Shoulder end of a robot's intake arm. Datum: shoulder axis; x along the arm, y across it, z along the axis from the arm's mid-plane, mm.

- A steel gear, 37.5 across, covers z −16.5 to −4.5 and drives this piece with 8.6 N m at stall. On a 22 circle it has two 4 mm dowels that stand out by 12, and two M4 threads.
- Two side frames, each 5 thick, have their inner faces at z ±19.5. M3 bolts go through both at x 30, y ±6. The frame on the +z side also has a 14.4 hole on the axis.
- The shaft is 8 across. On the +z side the bearing's inner ring, 10.2 across, begins at 26.2.
- Rubber stops meet the arm at x 28, z 12, y ±15, with 310 N.
- A home magnet, 6 × 3, faces +y at x 30, z −6.
- One a year; indoors.

This piece passes the gear's torque to both side frames and keeps them apart. Sintered PA12 allows hub, arm and spacer in one piece.

A drum, 33 mm across, lies against the gear with a raised face of 29.4 mm, inside the roots of the teeth. The dowels press into reamed holes: 391 N each on 4 × 12 mm is 8 MPa, which nylon bears. Two M4 screws clamp the gear, their heads sunk 9 mm deep from the other end.

From the drum a block leads out to a 10 mm thick crosspiece at x 30. It spans the full 39 mm between the frames and takes their two bolts. It starts at x 25, about 6 mm clear of the gear's teeth.

The block's sides are flat at y ±15, where the stops strike. The magnet is glued into the crosspiece's +y side. A 14 mm hub centres the +z frame, and a 10.2 mm step beyond it meets only the bearing's inner ring.

The model, in FreeCAD:

```python
"""Arch root."""

import math
import FreeCAD as App
import Part
from FreeCAD import Vector

CLEAR = {3: 3.4, 4: 4.5}  # clearance holes for M3 and M4
SHAFT = 8
BEARING_RING = 10.2
NYLON_PRESS = 0.04
POCKET_PLAY = 0.3
MAGNET_THICK = 3
MAGNET_SEAT = 6.2
TOP_HALF = 17
TRUSS, TRUSS_IN = 5, 19.5
TRUSS_OUT = TRUSS_IN + TRUSS
ROOT_BOLT_X = 30
BOLT_HALF = 6
SLEEVE_HALF = 26.2
GEAR_FACE = 12
GEAR_START, GEAR_CIRCLE, GEAR_DOWEL, GEAR_SCREW, ROOT_HUB = -16.5, 22, (4, 24), 25, 14
GEAR_END, ROOT_HALF = GEAR_START + GEAR_FACE, TOP_HALF - 2
SHOULDER_SWITCH = (-31, 6, 75)
UP = Vector(0, 0, 1)
NORTH = Vector(0, 1, 0)


def polar(radius, degrees):
    return radius * math.cos(math.radians(degrees)), radius * math.sin(math.radians(degrees))


def spots(points, z):
    return [Vector(x, y, z) for x, y in points]


GEAR_DOWELS, GEAR_SCREWS = ([polar(GEAR_CIRCLE / 2, first + a) for a in (0, 180)] for first in (90, 0))
BOLT_PAIR = [(ROOT_BOLT_X, -BOLT_HALF), (ROOT_BOLT_X, BOLT_HALF)]
SHOULDER_MAGNET = Vector(ROOT_BOLT_X, ROOT_HALF, -SHOULDER_SWITCH[1])


def block(x0, x1, y0, y1, z0, z1):
    return Part.makeBox(x1 - x0, y1 - y0, z1 - z0, Vector(x0, y0, z0))


def boss(z, d, height):
    return Part.makeCylinder(d / 2, height, Vector(0, 0, z))


def bore(places, d, depth, way=UP):
    return [Part.makeCylinder(d / 2, depth, place - way * depth, way) for place in places]


GEAR_SCREW_SEAT = GEAR_START + 2 + GEAR_SCREW


def make_arch_root():
    """Hub and root spacer of the arch in one."""
    root = boss(GEAR_END, 2 * ROOT_HALF - 0.6, 0.5).multiFuse([
        boss(GEAR_END + 0.5, 2 * TOP_HALF - 1, TRUSS_IN - GEAR_END - 0.5),
        boss(0, ROOT_HUB, TRUSS_OUT),
        boss(0, BEARING_RING, SLEEVE_HALF),
        block(0, ROOT_BOLT_X, -ROOT_HALF, ROOT_HALF, GEAR_END + 0.5, TRUSS_IN),
        block(ROOT_BOLT_X - 5, ROOT_BOLT_X + 5, -ROOT_HALF, ROOT_HALF, -TRUSS_IN, TRUSS_IN),
    ]).removeSplitter()
    holes = (
        bore([Vector(0, 0, SLEEVE_HALF)], SHAFT + POCKET_PLAY, 2 * SLEEVE_HALF)
        + bore(spots(GEAR_DOWELS, TRUSS_IN), GEAR_DOWEL[0] - NYLON_PRESS, TRUSS_IN - GEAR_END)
        + bore(spots(GEAR_SCREWS, TRUSS_IN), CLEAR[4], TRUSS_IN - GEAR_END)
        + bore(spots(GEAR_SCREWS, TRUSS_IN), 7.6, TRUSS_IN - GEAR_SCREW_SEAT)
        + bore(spots(BOLT_PAIR, TRUSS_IN), CLEAR[3], 2 * TRUSS_IN)
        + bore([SHOULDER_MAGNET], MAGNET_SEAT, MAGNET_THICK, NORTH)
    )
    for hole in holes:
        root = root.cut(hole)
    return root.removeSplitter()


result = make_arch_root()
Part.show(result)
```
